- Rear half of a greased gear case in a nutrunner; 300 a year.
- Datum: front joint face and output axis, y up. Axes: output (0, 0), idlers (±12.24, 18.04), input (0, 33).
- Gear tips: 27.8, 20.9 and 22.9 mm. Teeth lie 0.65 to 37.65 behind the joint, then 0.15 play and a 1 mm thrust washer; the idlers' 14 mm washers lie behind their bearings.
- Rear needle bearings: output 17 x 23 x 12, idlers 12 x 16 x 10, input 16 x 22 x 12; up to 6.2 kN each.
- A ring gear seats 59 behind the joint, with a 38 bore on the input axis. Inside it a lock ring, 34.5 across its opening, starts at 2.3 and a washer at 3.8.
- M6 bolts pass at (±18.7, 48.2). The cover lies on a 0.5 gasket and has M4 threads at (±17.4, 4.3). 5 mm dowels: front (±18.5, 36), rear (±11, 54).
- Room: 50 wide, 20 below the output axis; an 18.5 wide duct passes at y = 58.7.

Four bearings at up to 6.2 kN sit close together in 50 mm of width, so the webs between them are thin. I mill the housing from 42CrMo4 and bore all seats from the same datum.

The cavity is five overlapping circles, four for the gears and one between them, 38.8 deep. It leaves 1.9 mm of wall beside the idlers. Between the output's and the idlers' seats there is 21.8 − 11.5 − 8 = 2.3 mm. The input's 22 mm bearing can't stand level with the idlers': only 0.35 mm would remain. I move it back behind them, so that it ends in a 27 mm boss that reaches 3.6 into the ring gear, inside the lock ring and 0.2 short of the washer. A 37.95 x 2 spigot centres the ring gear.

All bearing seats are 0.02 under size for a press fit. The M4 screws enter from behind in 18.5 deep counterbores. The underside is a V on R18, and a 19 mm flat on top takes the duct. A side hole for a grease nipple leads to the input gear.

The part in OpenSCAD (millimetres):

```openscad
// Offset housing.

$fn = 96;
eps = 0.01;

function polar(radius, angle) = [radius * cos(angle), radius * sin(angle)];

OFFSET = 33;
Y_CASE = 148;
Y_RING = 207;
WIDTH = 50;
VEE_R = 18;  // the underside lets neighbouring spindles close in
VEE_ANGLE = 30;
GEAR_R = 32.5;
DECK = 25.7;
SLOT_W = 19;
PRESS = 0.02;  // by which the seat of a bought part is smaller than the part
HARD_PRESS = 0.03;
DOWEL_D = 5;
DOWEL_DEPTH = 6.5;
DOWEL_TIGHT = DOWEL_D - HARD_PRESS;
CLEAR_4 = 4.5;
CLEAR_6 = 6.6;
LEAD_IN = 0.5;
TO_INPUT = 19.33;  // working centre distances at which the two idlers mesh in step, so that they share the load
TO_OUTPUT = 21.8;
IDLER_ANGLE = asin((pow(TO_OUTPUT, 2) + pow(OFFSET, 2) - pow(TO_INPUT, 2)) / (2 * TO_OUTPUT * OFFSET));
IDLER_ANGLES = [IDLER_ANGLE, 180 - IDLER_ANGLE];
IDLERS_AT = [for (angle = IDLER_ANGLES) polar(TO_OUTPUT, angle)];
INPUT_AT = [0, OFFSET];
FACE = 37;
THRUST_T = 1;
GASKET_T = 0.5;
GEAR_PLAY = 0.15;  // at each end of the offset gears; the screws take 0.05 of it as they squeeze the gasket
NIPPLE_D = 5;
NIPPLE_L = 6;
NIPPLE_SEAT = NIPPLE_D - HARD_PRESS;
NIPPLE_WAY = 2.5;
CASE_L = Y_RING - Y_CASE;
RING_SPIGOT_D = 38;
RING_SPIGOT_L = 2;
SPIGOT_PLAY = 0.05;
CAVITY_L = FACE + 2 * (THRUST_T + GEAR_PLAY) - GASKET_T;
CAVITY = [  // the four gears and the room between them
    [[0, 0], 28.4],
    for (at = IDLERS_AT) [at, 21.8],
    [INPUT_AT, 24.8],
    [[0, IDLERS_AT[0][1]], 12]
];
OUTPUT_NEEDLES = [17, 23, 12];
IDLER_NEEDLES = [12, 16, 10];
REAR_NEEDLES = [16, 22, 12];
INPUT_WAY_D = 17.5;
SEAT_ROOM = 0.4;
SEAT_LEAD = 0.3;
IDLER_SEAT_L = IDLER_NEEDLES[2] + SEAT_ROOM + THRUST_T;  // an idler's washers lie behind its bearings
WASHER_SEAT_D = 14.25;
IDLER_SEATS = [for (at = IDLERS_AT) [at, IDLER_NEEDLES[1] - PRESS, IDLER_NEEDLES[2] + SEAT_ROOM]];  // centre, diameter, depth
HOUSING_SEATS = [
    [[0, 0], OUTPUT_NEEDLES[1] - PRESS, OUTPUT_NEEDLES[2] + SEAT_ROOM],
    each IDLER_SEATS
];
REAR_SEAT_D = REAR_NEEDLES[1] - PRESS;  // the input's rear bearing lies behind the idlers', with metal all round it
REAR_BOSS_D = 27;
REAR_BOSS_L = 3.6;
TIE_BOLTS = [[-18.7, 15.2], [18.7, 15.2]];
CASE_SCREWS = [[-17.4, 4.3], [17.4, 4.3]];  // with the tie bolts they press the gasket evenly
CASE_HEAD_D = 7.5;
CASE_HEAD_L = 18.5;
CASE_DOWELS = [[-18.5, 36], [18.5, 36]];
RING_DOWELS = [[-11, 21], [11, 21]];
CASE_NIPPLE_AT = 21;

// A V below the output axis, two flats, and an arc of that radius about a centre above.
module vee_section(radius, centre) {
    tangent = polar(VEE_R, -VEE_ANGLE);
    knee = tangent[1] + (WIDTH / 2 - tangent[0]) / tan(VEE_ANGLE);
    shoulder = centre + sqrt(pow(radius, 2) - pow(WIDTH / 2, 2));
    hull() {
        circle(VEE_R);
        translate([-WIDTH / 2, knee]) square([WIDTH, shoulder - knee]);
        intersection() {
            translate([0, centre]) circle(radius);
            translate([-WIDTH / 2, centre]) square([WIDTH, radius + 1]);
        }
    }
}

module case_section() {
    difference() {
        vee_section(GEAR_R, OFFSET);
        translate([-SLOT_W / 2, OFFSET + DECK]) square([SLOT_W, 10]);
    }
}

module cavity_section() {
    for (c = CAVITY)
        translate(c[0]) circle(d = c[1]);
}

// Points given from the input axis, seen from the output axis.
function above(points) = [for (p = points) p + INPUT_AT];

// A round hole at each of the points, from z0 to z1.
module holes(points, d, z0, z1) {
    for (p = points)
        translate([p[0], p[1], z0]) cylinder(d = d, h = z1 - z0);
}

module ring_spigot() {
    d = RING_SPIGOT_D - SPIGOT_PLAY;
    translate([0, 0, -eps]) cylinder(d = d, h = RING_SPIGOT_L - LEAD_IN + eps);
    translate([0, 0, RING_SPIGOT_L - LEAD_IN])
        cylinder(d1 = d, d2 = d - 2 * LEAD_IN, h = LEAD_IN);
    translate([0, 0, -eps]) cylinder(d = REAR_BOSS_D, h = REAR_BOSS_L + eps);
}

// A bearing seat that goes up from z = 0, with a lead at its mouth.
module seat(d, depth) {
    translate([0, 0, -eps]) {
        cylinder(d = d, h = depth + eps);
        cylinder(d1 = d + 2 * (SEAT_LEAD + eps), d2 = d, h = SEAT_LEAD + eps);
    }
}

difference() {
    union() {
        linear_extrude(CASE_L) case_section();
        translate([INPUT_AT[0], INPUT_AT[1], CASE_L]) ring_spigot();
    }

    translate([0, 0, -eps]) linear_extrude(CAVITY_L + eps) cavity_section();

    for (s = HOUSING_SEATS)
        translate([s[0][0], s[0][1], CAVITY_L]) seat(s[1], s[2]);
    holes(IDLERS_AT, WASHER_SEAT_D, CAVITY_L - eps, CAVITY_L + IDLER_SEAT_L);

    translate([INPUT_AT[0], INPUT_AT[1], CASE_L + REAR_BOSS_L])
        mirror([0, 0, 1]) seat(REAR_SEAT_D, REAR_NEEDLES[2]);
    holes([INPUT_AT], INPUT_WAY_D, -eps, CASE_L + REAR_BOSS_L + eps);

    holes(above(TIE_BOLTS), CLEAR_6, -eps, CASE_L + eps);

    holes(CASE_SCREWS, CLEAR_4, -eps, CASE_L + eps);
    holes(CASE_SCREWS, CASE_HEAD_D, CASE_L - CASE_HEAD_L, CASE_L + eps);

    holes(CASE_DOWELS, DOWEL_TIGHT, -eps, DOWEL_DEPTH);
    holes(above(RING_DOWELS), DOWEL_TIGHT, CASE_L - DOWEL_DEPTH, CASE_L + eps);

    translate([WIDTH / 2, OFFSET, CASE_NIPPLE_AT]) rotate([0, 90, 0]) {
        holes([[0, 0]], NIPPLE_WAY, -WIDTH / 2, eps);
        holes([[0, 0]], NIPPLE_SEAT, -NIPPLE_L, eps);
    }
}
```
